The left leg of our exoskeleton turns about an upright axis behind the hip. One bearing in the top of the drum isn't enough for the leg's moment, so a second goes underneath. You design what holds it.

Datum: hip flexion axis, x rearward, y inward, z up. The upright axis is at x 158, y 22. The drum round it is 100 mm across and ends at z −58.5, with a 50 mm journal below for a 6810 bearing (50 × 65 × 7) at z −66 to −59. The hip arm gives a flat seat facing down at z −34, x 86 to 104, y −14 to 46. Part and leg turn round the drum together, 20° toes out and 10° toes in. On the drum's inward side a flat for cables stands out, 44 mm wide, with its corners 55 mm from the axis. Four M3 screws in the drum's lower cap, on an 85 mm circle at 45° to x and y, should stay reachable. The hip's cable loop passes below: keep above z −75. Worst load on the bearing is 3.9 kN, horizontal, any direction. Twelve a year.

A horizontal load in a plate's own plane is the easy case for a plate, so the stay is a 9 mm tongue under the drum with a block rising to the arm. It is milled from 7075 and anodised.

- The tongue lies from z −59 to −68, 0.5 mm under the drum and 7 mm inside the limit.
- The bearing sits in a 65 mm seat, 7.5 mm deep. The 1.5 mm floor closes it against dirt.
- The block is 25 mm high and hollowed to a 51 mm radius, 1 mm clear of the drum. With the toes fully in, it still stops 6° short of where the cable flat passes that radius.
- Two M8 screws go up into the arm, with dowel sleeves round them that take the shear. Their heads are sunk into the tongue.
- Four 3.5 mm holes let a key reach the cap's screws.

Where the tongue leaves the block it is about 62 mm wide. A sideways 3.9 kN, 51 mm away, gives 199 N m, and 199,000 / (9 × 62² / 6) = 35 MPa.

The bearing's middle is 28.5 mm below the arm's seat, so a fore-and-aft 3.9 kN also tips the block, with 111 N m. The seat is 18 mm long that way, and stays shut if the screws press with 111 / (0.018 / 6) = 37,000 N, or 18.5 kN each. They must be 12.9, tightened to 25 kN.

The model, in CadQuery:

```python
"""Hip stay left."""

import math
import cadquery as cq

ROTATION_X, ROTATION_Y, ROTATION_Z = 158, 22, 1.5  # the upright axis, and the level from which the drum's own heights count
ROTATION_AXIS = (ROTATION_X, ROTATION_Y)
LEAD_IN = 0.5


def polar(radius, angle):
    return radius * math.cos(math.radians(angle)), radius * math.sin(math.radians(angle))


def seat(d, depth, place, lead=LEAD_IN):
    """The cutter of a fitted bore with a lead-in."""
    profile = [(0, -depth), (d / 2, -depth), (d / 2, -lead), (d / 2 + lead, 0), (0, 0)]
    return cq.Workplane("XZ").polyline(profile).close().revolve(360, (0, 0), (0, 1)).translate(place)


SHIELD_PCD = 85
ROTATION_D = 100
ARM_BOTTOM = -34
ARM_END = 104
DOWEL_SLEEVE_D, DOWEL_SLEEVE_HALF = 11, 6  # round both screws, they take the shear
CAP_BOTTOM = -60
STAY_BEARING = (50, 65, 7)
STAY_TOP, STAY_BOTTOM, STAY_FRONT, STAY_OUT, STAY_IN = ROTATION_Z + CAP_BOTTOM - 0.5, -68, 86, -14, 32.5
STAY_SCREWS = [(95, y) for y in (-3, 26)]
SCREW_CLEARANCE, SCREW_COUNTERBORE = 9, 14


def make_tongue():
    """The outline that reaches from the drum's axis to the arm."""
    x, y = ROTATION_AXIS
    flanks = [(x + u, y + v) for u, v in (polar(ROTATION_D / 2, 255), polar(ROTATION_D / 2, 125))]
    corners = [(STAY_FRONT, STAY_OUT), (ARM_END, STAY_OUT), *flanks, (STAY_FRONT, STAY_IN)]
    return (
        cq.Sketch()
        .polygon(corners + corners[:1])
        .vertices("<X")
        .fillet(5)
        .reset()
        .vertices(cq.selectors.NearestToPointSelector((ARM_END, STAY_OUT, 0)))
        .fillet(20)
        .reset()
    )


def make_hip_stay():
    """With the hip arm it makes a fork round the drum, so that two bearings share the leg's moment."""
    x, y = ROTATION_AXIS
    plate = make_tongue().push([ROTATION_AXIS]).circle(ROTATION_D / 2).reset().clean()
    stay = (
        cq.Workplane("XY", origin=(0, 0, STAY_BOTTOM))
        .placeSketch(plate)
        .extrude(STAY_TOP - STAY_BOTTOM)
        .faces("<Z")
        .edges()
        .chamfer(1.5)
    )

    post = (
        make_tongue()
        .push([((STAY_FRONT + 118) / 2, 25)])
        .rect(118 - STAY_FRONT, 150, mode="i")
        .reset()
        .push([ROTATION_AXIS])
        .circle(ROTATION_D / 2 + 1, mode="s")
        .reset()
    )
    stay = stay.union(
        cq.Workplane("XY", origin=(0, 0, STAY_TOP)).placeSketch(post).extrude(ARM_BOTTOM - STAY_TOP)
    )

    stay = stay.cut(seat(STAY_BEARING[1], STAY_BEARING[2] + 0.5, (x, y, STAY_TOP)))
    stay = (
        stay.copyWorkplane(cq.Workplane("XY", origin=(x, y, STAY_TOP)))
        .polarArray(SHIELD_PCD / 2, 45, 360, 4)
        .hole(3.5)  # a key reaches the cap's screws
        .copyWorkplane(cq.Workplane("XY", origin=(0, 0, ARM_BOTTOM)))
        .pushPoints(STAY_SCREWS)
        .hole(SCREW_CLEARANCE)
        .copyWorkplane(cq.Workplane("XY", origin=(0, 0, STAY_BOTTOM)))
        .pushPoints(STAY_SCREWS)
        .circle(SCREW_COUNTERBORE / 2)
        .cutBlind(STAY_TOP - STAY_BOTTOM)
    )
    for u, v in STAY_SCREWS:
        stay = stay.cut(seat(DOWEL_SLEEVE_D, DOWEL_SLEEVE_HALF + 0.5, (u, v, ARM_BOTTOM), 0.3))
    return stay


result = make_hip_stay()
```
